A tray-shaped housing under each drone motor is open at the bottom, and its outer end overhangs the tube and clamp that close its middle. This part shuts the gap there against spray. From the rotor's axis, x outward, the clamp and tube end at x = 41.5 and the housing ends at x = 52.5; it is 55 mm wide, with outer corners of 1.5 mm radius. The housing's rim is 2 mm wide on the three free sides and lies 0.3 mm above the clamp's top. Nothing loads the part except mist and a daily hose-down. It should come off when the drive inside is changed. The yearly need is 4,000.

With no load to carry and only a 2 mm rim to hold on to, screws would need bosses for nothing. A piece of adhesive-backed polycarbonate film does the job, and a steel-rule die cuts it in one stroke. It peels off for repair and is replaced by a new one.

The film is 0.5 mm thick, more than the 0.3 mm step between rim and clamp, so it can't slide over the clamp and has to stop beside it. I keep it 0.2 mm inside the housing's edges and 0.2 mm off the clamp. That makes it 10.6 × 54.6 mm and leaves 1.8 mm of bonded rim on three sides. The corners have the housing's 1.5 mm radius, so none sticks out to be caught and peeled. The fourth edge lies free along the clamp, so this is a splash cover and not a watertight seal.

CAD program (build123d, mm):

```python
"""Outer lid."""

from build123d import *

TUBE_END = 41.5
POD_HALF = 27.5
HOUSING_X = (-68.5, 52.5)
LID_THICK, LID_GAP = 0.5, 0.2


def outline(plane, points, radius=0):
    """A polygon with rounded corners; a point's third figure is its own radius."""
    with BuildSketch(plane) as sketch:
        with BuildLine():
            Polyline(*[p[:2] for p in points], close=True)
        make_face()
        for p in points:
            if r := p[2] if len(p) > 2 else radius:
                fillet(sketch.vertices().sort_by_distance(p[:2])[0], r)
    face = sketch.sketch.face()
    return face if face.normal_at().dot(plane.z_dir) > 0 else -face


def pad(plane, x0, x1, y0, y1, radius=0):
    return outline(plane, [(x0, y0), (x1, y0), (x1, y1), (x0, y1)], radius)


start = TUBE_END
end = HOUSING_X[1]

with BuildPart() as part:
    extrude(pad(Plane.XY, start + LID_GAP, end - LID_GAP, LID_GAP - POD_HALF, POD_HALF - LID_GAP, 1.5), LID_THICK)

result = part.part
```
